- Brings the two safe stop channels, four wires at 24 V and a few milliamps, into a robot joint. The plug must not go in the wrong way round.
- Plug: nose 8.6 × 3.2 mm, 5 mm long; four contacts for 0.5 mm square pins at 2 mm pitch, on a line 0.55 mm off the nose's middle.
- Circuit board: 1.6 mm thick, four plated holes Ø0.75 at the same pitch; 7 mm free beneath it.
- Above: the cover's outer face lies 7.4 mm over the board, and the socket must stay below it. It stands in an open window.
- Indoors, dusty, plugged and unplugged at each hire. 500 a year.

A plain open box with pins through its floor meets this. It is moulded in PA6 and soldered through the board, so pulling on the cable loads the holes and not just surface pads.

The shell is 9.9 × 4.5 mm with 0.6 mm walls, which leaves a mouth of 8.7 × 3.3 mm. A 1 mm floor and the plug's 5 mm nose make it 6 mm high, 1.4 mm below the cover's face.

The pins are 0.5 mm square, 0.71 mm over their corners, and enter the 0.75 mm holes. They reach 3.4 mm down, so 1.8 mm shows under the board for the solder. Upward they end 1.5 mm below the rim, where a finger or a crooked plug is less likely to bend them.

Their row is 0.55 mm off the middle. Turned round, the plug's contacts would miss by 1.1 mm, and it cannot seat.

The model, in CadQuery:

```python
"""STO in socket."""

import cadquery as cq

PH_PITCH = 2
PH_ENDS = 3.9
PH_W = 4.5
PH_H = 6
PH_ROW = 0.55
PH_TAIL = 3.4
SOCKET_WALL = 0.6
SOCKET_FLOOR = 1


def row(count, pitch, across=0):
    return [((k - (count - 1) / 2) * pitch, across) for k in range(count)]


ways = 4

length = (ways - 1) * PH_PITCH + PH_ENDS
socket = (
    cq.Workplane("XY")
    .box(length, PH_W, PH_H, centered=(True, True, False))
    .faces(">Z")
    .workplane()
    .rect(length - 2 * SOCKET_WALL, PH_W - 2 * SOCKET_WALL)
    .cutBlind(-(PH_H - SOCKET_FLOOR))
)
pins = (
    cq.Workplane("XY", origin=(0, 0, -PH_TAIL))
    .pushPoints(row(ways, PH_PITCH, PH_ROW))
    .rect(0.5, 0.5)
    .extrude(PH_TAIL + PH_H - 1.5)
)

result = socket.union(pins)
```
